Six keys of a workshop instrument are steel snap domes, 8.4 mm in diameter and 0.6 mm high, standing loose on a circuit board under an embossed film; this part lies between board and film, glued to both, keeps each dome on its contacts and keeps oil from creeping in. Board and film both measure 133 × 22.5 mm with 1.5 mm corners and lie in a 133.5 × 23 mm recess, and from their centre the domes stand on the long axis at x = −54, −35, −16, 6.5, 29.8 and 53.1 mm. Over each dome the film is hollowed by 0.4 mm, on 15.8 mm across the sheet and, along it, 16.8 mm at the first three domes and 19.8 mm at the others; a dome snaps at 2.5 N and must not be held up by the air under the film. 3,000 a year.

The domes aren't fixed to the board, so the holes in this sheet have to hold them. I make them 8.6 mm, which leaves a dome 0.1 mm of play all round.

Thickness follows from the dome's height. The film's hollow gives 0.4 mm of the 0.6 mm needed, so a sheet under 0.2 mm would let the film press on the domes at rest. PET film of 0.25 mm, counted with the adhesive on both faces, leaves 0.05 mm free.

A pressed key squeezes the air round its dome, and in a closed pocket that air would push back. A channel 3 mm wide therefore joins all six holes, and the air moves to the other keys. It ends in the outermost holes and never reaches the edge, so the border against oil stays unbroken: on the board 6.95 mm beside the holes and at least 8 mm at the ends, on the film, which meets the sheet only outside its hollows, 3.35 mm and at least 3.5 mm. Under the hollows the adhesive toward the film is left off, or a pressed key would stick to it. Outline, holes and channel are all cut with one rule die.

CAD program (build123d, mm):

```python
"""Key spacer."""

from build123d import *

CUT = Mode.SUBTRACT


def about(middle, size):
    return middle - size / 2, middle + size / 2


def mid(span):
    return (span[0] + span[1]) / 2


KEY_SHEET, KEY_SHEET_R = (133, 22.5), 1.5
KEYS = [(-54 + 19 * i, 17) for i in range(3)] + [(6.5 + 23.3 * i, 20) for i in range(3)]  # middle, width
FILM_T = 0.25
DOME_D = 8.4
DOME_HOLE, KEY_VENT = DOME_D + 0.2, 3  # a channel lets a pressed key's air out to the other keys
SMALL_CLEAR = 1.8


def slab(x, y, z, mode=Mode.ADD):
    """A box between two places on each axis."""
    with Locations((mid(x), mid(y), mid(z))):
        Box(*(abs(b - a) for a, b in (x, y, z)), mode=mode)


def flat_plate(x, y, t, r, holes=(), d=SMALL_CLEAR):
    """A flat piece on z = 0 with round corners and holes."""
    with BuildPart() as plate:
        with BuildSketch():
            with Locations((mid(x), mid(y))):
                RectangleRounded(x[1] - x[0], y[1] - y[0], r)
            if holes:
                with Locations(*holes):
                    Circle(d / 2, mode=CUT)
        extrude(amount=t)
    return plate.part


with BuildPart() as spacer:
    add(flat_plate(about(0, KEY_SHEET[0]), about(0, KEY_SHEET[1]), FILM_T, KEY_SHEET_R, [(x, 0) for x, _ in KEYS], DOME_HOLE))
    slab((KEYS[0][0], KEYS[-1][0]), about(0, KEY_VENT), (0, FILM_T), CUT)

result = spacer.part
```
